This part closes the front of a bench instrument's welded housing, 260 mm wide and 325 deep, and frames the front of its lid. Measured from the centreline, the front face and the base plate, it rises upright to 154 mm and leans back 12° up to 327 mm, where a moulded fascia sits with screws at ±101, 28 and 138 mm up the slope, and a screen's plug passes through at x = -70, 45 mm up; a step then leads back to a riser 69 mm deep, which meets the chamber deck at 353 mm and takes a latch keeper on two M3 screws at (±3.5, 347), pulled upward with 35 N. Beside the lid's 221 mm opening, shoulders 373 mm high run to the rear; flat side walls join both edges, users wipe the outside with 70% ethanol, and 300 are made yearly.

Five faces follow one another from the base to the shoulders, and a single blank of 1.5 mm DC01 makes them all. It is lasered, then bent, welded to its neighbours and painted white. That leaves no seam across the front, where people wipe.

The crease and the top of the slope have inside bends of 2 mm. The shoulders start with a 20 mm radius and are 19.5 mm wide, which is what the lid's opening leaves of the 260 mm.

Along the upright face and the slope, both edges turn back by 14 mm. This rounds the front corners and moves the weld to the side walls onto a flat face, where it can be ground. At the crease these returns would run into each other by about 3 mm (2 x 14 x tan 6°), so a narrow mitre parts them. This leaves a slit 14 mm long and 0.8 to 1.6 mm wide at each front corner, and a 1.5 mm relief above each return is open too, so ethanol could run into the case. Both are therefore welded shut with filler wire and ground with the side walls' seams, before painting.

The fascia and keeper get 3.4 mm holes for screws from inside. The opening for the screen's lead is 40 x 30 mm, so the plug passes through.

The part in FreeCAD (millimetres):

```python
"""Front. Front, slope, step, riser and both shoulders in one blank."""

import FreeCAD as App
import Part
from FreeCAD import Vector
from math import copysign, cos, radians, sin, tan

T = 1.5
BEND = 2
BEND_OUT = BEND + T
WIDTH = 260
DEPTH = 325
CREASE, STEP, DECK, SHOULDER = 154, 327, 353, 373
SLOPE, RISER, NOTCH_W, NOSE_R, COVE_R = 12, 69, 221, 20, 4
SLOPE_L = (STEP - CREASE) / cos(radians(SLOPE))
LIP, LIP_L, LIP_GAP = 14, SLOPE_L - 4.5, 0.8  # return that rounds the front corners
VIEW_Y = 83
SOCKET = (-70, 45)
CLEAR = {3: 3.4, 4: 4.5, 5: 5.5, 6: 6.6, 8: 8.2, 10: 10.5}


def pairs(*points):
    """Each point and its mirror image across x = 0."""
    return [(side * x, *rest) for x, *rest in points for side in (-1, 1)]


def grid(width, length, x=0, y=0):
    """The four corners of a rectangle about (x, y)."""
    return [(x + u * width / 2, y + v * length / 2) for v in (-1, 1) for u in (-1, 1)]


FASCIA_SCREWS = grid(202, 110, y=VIEW_Y)
KEEPER_SCREWS = pairs((3.5, -6))
SLOPED = App.Placement(Vector(0, 0, CREASE), App.Rotation(Vector(1, 0, 0), 90 - SLOPE))  # the sloping front, from the crease
PROFILE = [(0, 0), (0, CREASE), (SLOPE_L * sin(radians(SLOPE)), STEP), (RISER, STEP), (RISER, SHOULDER), (DEPTH, SHOULDER)]
PROFILE_R = [BEND_OUT, BEND_OUT, COVE_R, NOSE_R]


def rounded(points, radii):
    """A line through the points, with a radius at each corner."""
    edges = []
    start = points[0]
    for before, corner, after, radius in zip(points, points[1:], points[2:], radii):
        into, out = (corner - before).normalize(), (after - corner).normalize()
        half = into.getAngle(out) / 2
        setback = radius * tan(half)
        middle = corner + (out - into).normalize() * (radius / cos(half) - radius)
        arc_start, arc_end = corner - into * setback, corner + out * setback
        edges.append(Part.LineSegment(start, arc_start).toShape())
        edges.append(Part.Arc(arc_start, middle, arc_end).toShape())
        start = arc_end
    edges.append(Part.LineSegment(start, points[-1]).toShape())
    return edges


def bent(points, radii, thick=T):
    """Section of bent sheet; the metal lies to the right of the line."""
    points = [Vector(x, y, 0) for x, y in points]
    ways = [(b - a).normalize() for a, b in zip(points, points[1:])]
    rights = [Vector(way.y, -way.x, 0) for way in ways]
    inner = [
        point + (m + n) * (thick / (1 + m.dot(n)))
        for point, m, n in zip(points, rights[:1] + rights, rights + rights[-1:])
    ]
    # a bend to the right is tighter on the inner face, one to the left is wider
    inner_radii = [r - copysign(thick, n.dot(way)) for r, n, way in zip(radii, rights, ways[1:])]
    edges = rounded(points, radii)
    edges.append(Part.LineSegment(points[-1], inner[-1]).toShape())
    edges += rounded(inner[::-1], inner_radii[::-1])
    edges.append(Part.LineSegment(inner[0], points[0]).toShape())
    return Part.Face(Part.Wire(edges))


def holes(places, way, d, depth=2 * T):
    """Cutters for holes that start at the places and go the given way."""
    return [Part.makeCylinder(d / 2, depth, place, way) for place in places]


def placed(shape, placement):
    """A copy of the shape, moved from the origin to the placement."""
    return shape.transformed(placement.toMatrix())


edge = WIDTH / 2 - BEND_OUT
slope = App.Placement(SLOPED.Base, App.Rotation(Vector(1, 0, 0), -SLOPE))  # z runs up the slope
lip = bent([(WIDTH / 2, LIP), (WIDTH / 2, 0), (edge - 1, 0)], [BEND_OUT])

# right half
yz = App.Placement(Vector(0, 0, 0), App.Rotation(Vector(1, 1, 1), 120))
front = placed(bent(PROFILE, PROFILE_R).extrude(Vector(0, 0, WIDTH / 2)), yz)
front = front.cut(Part.makeBox(NOTCH_W / 2, DEPTH, NOSE_R, Vector(0, RISER, DECK)))
corner_cut = Part.makeBox(BEND_OUT, 5 * LIP, STEP + LIP, Vector(edge, -LIP, LIP_L + T - STEP - LIP))
front = front.cut(placed(corner_cut, slope))

lower_lip = lip.extrude(Vector(0, 0, CREASE - LIP_GAP))
upper_lip = lip.translated(Vector(0, 0, LIP_GAP)).extrude(Vector(0, 0, LIP_L - LIP_GAP))
front = front.fuse([lower_lip, placed(upper_lip, slope)]).removeSplitter()

# the mitre and the relief above the return are welded shut and ground before painting
mitre = Part.makeBox(BEND_OUT, 2 * LIP, LIP_GAP, Vector(-BEND_OUT / 2, 0, -LIP_GAP / 2))
mitre_place = App.Placement(Vector(WIDTH / 2, 0, CREASE), App.Rotation(Vector(1, 0, 0), -SLOPE / 2))
front = front.cut(placed(mitre, mitre_place))

front = front.fuse(front.mirror(Vector(0, 0, 0), Vector(1, 0, 0))).removeSplitter()

inward = SLOPED.Rotation.multVec(Vector(0, 0, -1))
cutters = holes([SLOPED.multVec(Vector(x, y, 0)) for x, y in FASCIA_SCREWS], inward, CLEAR[3])
cutters += holes([Vector(x, RISER, DECK + z) for x, z in KEEPER_SCREWS], Vector(0, 1, 0), CLEAR[3])

socket = Part.makeBox(40, 30, T, Vector(SOCKET[0] - 20, SOCKET[1] - 15, -T))  # for the screen's plug
socket = socket.makeFillet(5, [e for e in socket.Edges if abs(e.Length - T) < 1e-6])
cutters.append(placed(socket, SLOPED))

result = front.cut(cutters).removeSplitter()
Part.show(result)
```
